Sensors look out of a mobile robot through a band under its deck, and this piece is the front part of that band, 200 a year. It follows the deck's outline, 1,052 x 650 mm with R50 corners, from x −153 on one side round the front to x −153 on the other, between the base plate's underside at 246 mm above the floor and the deck's at 312. Sensor faces stand 2 mm proud of their cases and must end flush: upright ones of 13.6 x 31.6 at height 274 (x 65 and 407 on both sides, y ±196 and ±243 in front), a camera of 129.4 x 28.4 at y 0, height 286, and one of 67.6 x 21.6 at x 0, height 266, on each side.

The sensors decide the sheet: 2 mm of steel is exactly as thick as their faces are proud, so each case rests against the back and its face ends flush. S235 also welds well to the deck above and the plate below, which stiffen a strip only 66 mm high.

Every window is cut by laser in the flat, where their distances are easy to hold. They are 0.2 to 0.3 mm larger than the faces on each side. Then the two corners are rolled to R50 outside. The outermost front slots end at y 250 and the curve starts at 275, so rolling doesn't distort them.

One piece goes right round the front. A joint at the corners would need dressing where everyone sees it; here the ends meet the rear part on the straight sides, with a 0.5 mm gap.

The model, in FreeCAD:

```python
"""Front band."""

import math
import FreeCAD as App
import Part
from FreeCAD import Vector

HALF_L, HALF_W, CORNER_R = 526, 325, 50
BAND_Z = 246
DECK_Z = 317
BAND_SEAM_X = -153
BAND_T, DECK_T = 2, 5
RANGE_SLOT, RANGE_Z = (14, 32), 274
RANGE_X, RANGE_MID_X, RANGE_Y, FLOOR_SENSOR_Y = 407, 65, 196, 243
SIDE_WINDOW, SIDE_WINDOW_Z = (68, 22), 266
DEPTH_WINDOW, DEPTH_Z = (130, 29), 286


def facing(at, way, x):
    """A place whose z points that way: out of the face."""
    return App.Placement(at, App.Rotation(x, way.cross(x), way, "ZXY"))


def rounded(w, h, r):
    """A rounded rectangle on the xy plane; an upright slot where r is half the width."""
    a, b = w / 2, h / 2
    if w == 2 * r:
        arcs = [
            [(a, b - r), (0, b), (-a, b - r)],
            [(-a, r - b), (0, -b), (a, r - b)],
        ]
    else:
        m = r * (1 - math.sqrt(0.5))
        arcs = [
            [(a, b - r), (a - m, b - m), (a - r, b)],
            [(r - a, b), (m - a, b - m), (-a, b - r)],
            [(-a, r - b), (m - a, m - b), (r - a, -b)],
            [(a - r, -b), (a - m, m - b), (a, r - b)],
        ]
    arcs = [[Vector(x, y, 0) for x, y in arc] for arc in arcs]
    edges = []
    for arc, following in zip(arcs, arcs[1:] + arcs[:1]):
        edges.append(Part.Arc(*arc).toShape())
        edges.append(Part.LineSegment(arc[2], following[0]).toShape())
    return Part.Face(Part.Wire(edges))


def window(place, w, h, r, depth=6):
    cutter = rounded(w, h, r).extrude(Vector(0, 0, 2 * depth))
    cutter.translate(Vector(0, 0, -depth))
    return cutter.transformed(place.toMatrix())


def on_side(x, z, side=-1):
    return facing(Vector(x, side * HALF_W, z), Vector(0, side, 0), Vector(-side, 0, 0))


def on_end(y, z):
    return facing(Vector(HALF_L, y, z), Vector(1, 0, 0), Vector(0, 1, 0))


def wrap_round(start, end, t):
    """Sheet from the -y side, round the +x end, to the +y side."""
    runs = []
    for inset in (0, t):
        x, y, r = HALF_L - inset, HALF_W - inset, CORNER_R - inset
        m = r * (1 - math.sqrt(0.5))
        a, b = Vector(x - r, -y, BAND_Z), Vector(x, r - y, BAND_Z)
        c, d = Vector(x, y - r, BAND_Z), Vector(x - r, y, BAND_Z)
        runs.append([
            Part.LineSegment(Vector(start, -y, BAND_Z), a).toShape(),
            Part.Arc(a, Vector(x - m, m - y, BAND_Z), b).toShape(),
            Part.LineSegment(b, c).toShape(),
            Part.Arc(c, Vector(x - m, y - m, BAND_Z), d).toShape(),
            Part.LineSegment(d, Vector(end, y, BAND_Z)).toShape(),
        ])
    outer, inner = runs
    start_edge = Part.LineSegment(Vector(start, t - HALF_W, BAND_Z), Vector(start, -HALF_W, BAND_Z)).toShape()
    end_edge = Part.LineSegment(Vector(end, HALF_W, BAND_Z), Vector(end, HALF_W - t, BAND_Z)).toShape()
    return Part.Face(Part.Wire(outer + [end_edge] + inner[::-1] + [start_edge]))


def range_sensor_places():
    sides = [on_side(x, RANGE_Z, s) for s in (-1, 1) for x in (RANGE_X, RANGE_MID_X)]
    return sides + [on_end(s * RANGE_Y, RANGE_Z) for s in (-1, 1)]


def floor_sensor_places():
    """Over the castors' tracks."""
    return [on_end(s * FLOOR_SENSOR_Y, RANGE_Z) for s in (-1, 1)]


seam = BAND_SEAM_X + 0.25
band = wrap_round(seam, seam, BAND_T).extrude(Vector(0, 0, DECK_Z - DECK_T - BAND_Z))
for place in range_sensor_places() + floor_sensor_places():
    band = band.cut(window(place, *RANGE_SLOT, RANGE_SLOT[0] / 2))
band = band.cut(window(on_end(0, DEPTH_Z), *DEPTH_WINDOW, 3))
for side in (-1, 1):
    band = band.cut(window(on_side(0, SIDE_WINDOW_Z, side), *SIDE_WINDOW, 3))

result = band
Part.show(result)
```
